A household robot's driven wheel turns on a live axle, which this part holds above the base plate. We need 100 a year. Distances along the axle count outward from the inner bearing's inboard face.

- Two bearings, 32 mm outside and 9 mm wide, lie at 0 to 9 and 40 to 49 mm, with a spacer between their outer rings. A 20 mm sleeve leaves inboard.
- The axle is 65 mm above the plate, which ends at 39 mm.
- The plate has four 6.6 mm holes, 16 mm either side of the axle at 6 and 28 mm, and two 4 mm pins under the axle at 6 and 28 mm, standing 5 mm high. The pins' pitch may be 0.5 mm out.
- A pulley's face is at -4 mm, and a wheel hub's at 55 mm.
- A guard plate's notch passes 25.5 mm from the axle, and straight down from there.
- Loads: 150 N upward from the wheel at 69 mm; 240 N of belt pull, level and across the axle, at -22 mm.

Both bearings must share one line, so I mill the block from aluminium bar and cut both 32 H7 seats from outboard in one set-up. They stop against a single shoulder, left by a 28 mm throat that clears the sleeve. A groove at 49 mm takes a standard circlip.

The body is 48 mm wide with a round top, which leaves 8 mm round the bearings and 1.5 mm to the guard plate. It runs from -3 to 53 mm, between pulley and hub.

Belt pull puts 240 N × 65 / 40 = 390 N on the two far M6 threads, and the wheel 150 N × 72 / 31 = 350 N on the two outboard ones. All are tapped 16 mm deep.

The outboard pin enters a close hole and places the block. The inboard one enters a slot 4.04 mm wide and 1 mm longer than that, which squares the block and takes up the pitch error. Both mouths have a 0.3 mm lead-in.

CAD program (CadQuery, mm):

```python
"""Bearing block. z runs outward along the axle's line, and y is up; the inner bearing's inboard face is at z = 115. Both bearings go in from outboard, against one shoulder."""

import math
import cadquery as cq

AXLE_Z = 140
BEARING_D, BEARING_W, BEARING_X = 32, 9, (115, 155)  # 6002
BLOCK_X, BLOCK_L, BLOCK_W, BLOCK_THROAT = 112, 56, 48, 28
GROOVE_D, GROOVE_W = 33.7, 1.3  # DIN 472 32 x 1.2
BLOCK_ROWS, BLOCK_PITCH, DOWEL_D, DOWEL_DEPTH = (121, 143), 32, 4, 7
DOWEL_SLOT_X, DOWEL_HOLE_X = BLOCK_ROWS  # the outboard dowel places the block; the inboard one squares it, in a slot that takes up their pitch
DOWEL_SLOT_W, DOWEL_SLIDE, DOWEL_EDGE = 4.04, 1, 0.3  # for ISO 2338 4 m6
SHOULDER_X = BEARING_X[1] + BEARING_W
BLOCK_SCREWS = [(s * BLOCK_PITCH / 2, x) for s in (1, -1) for x in BLOCK_ROWS]
TAP_DEPTH, TAP_DRILLED = 16, 20  # blind M6 holes
PIN_EDGE = 0.5
BASE_Z, BASE_T = 70, 5
BASE_TOP = BASE_Z + BASE_T
AXLE_RISE = AXLE_Z - BASE_TOP


def blind_thread(d, pitch, tapped, drilled):
    """What drill and tap take out below z = 0, or drill and reamer for the pin's hole."""
    core = (d - pitch) / 2
    return (
        cq.Workplane("XZ")
        .polyline([(0, 0), (0, -drilled - core * math.tan(math.radians(20))), (core, -drilled), (core, -tapped), (d / 2, -tapped), (d / 2, 0)])
        .close()
        .revolve(360, (0, 0, 0), (0, 1, 0))
        .val()
    )


block = (
    cq.Workplane("XY", origin=(0, 0, BLOCK_X))
    .moveTo(-BLOCK_W / 2, -AXLE_RISE)
    .lineTo(BLOCK_W / 2, -AXLE_RISE)
    .lineTo(BLOCK_W / 2, 0)
    .threePointArc((0, BLOCK_W / 2), (-BLOCK_W / 2, 0))
    .close()
    .moveTo(0, 0)
    .circle(BLOCK_THROAT / 2)
    .extrude(BLOCK_L)
)
bore = cq.Workplane("XY", origin=(0, 0, BEARING_X[0])).circle(BEARING_D / 2).extrude(BLOCK_L)  # H7
block = block.cut(bore)
block = block.faces(">Z").edges("%CIRCLE").edges(cq.selectors.RadiusNthSelector(0)).chamfer(PIN_EDGE)
block = block.cut(cq.Workplane("XY", origin=(0, 0, SHOULDER_X)).circle(GROOVE_D / 2).extrude(GROOVE_W))

underside = cq.Workplane("XZ", origin=(0, -AXLE_RISE, 0))
screw_hole = blind_thread(6, 1, TAP_DEPTH, TAP_DRILLED)
dowel_hole = blind_thread(DOWEL_D, 0.2, DOWEL_DEPTH, DOWEL_DEPTH + 1)
block = (
    block
    .cut(underside.pushPoints(BLOCK_SCREWS).eachpoint(lambda loc: screw_hole.moved(loc), True))
    .cut(underside.pushPoints([(0, DOWEL_HOLE_X)]).eachpoint(lambda loc: dowel_hole.moved(loc), True))
    .cut(underside.pushPoints([(0, DOWEL_SLOT_X)]).slot2D(DOWEL_SLIDE + DOWEL_SLOT_W, DOWEL_SLOT_W, 90).extrude(-DOWEL_DEPTH))
)
mouths = cq.selectors.BoxSelector(
    (-DOWEL_D, -AXLE_RISE - 1, BLOCK_X + 1),
    (DOWEL_D, -AXLE_RISE + 1, BLOCK_X + BLOCK_L - 1),
)
block = block.faces("<Y").edges(mouths).chamfer(DOWEL_EDGE)

result = block
```
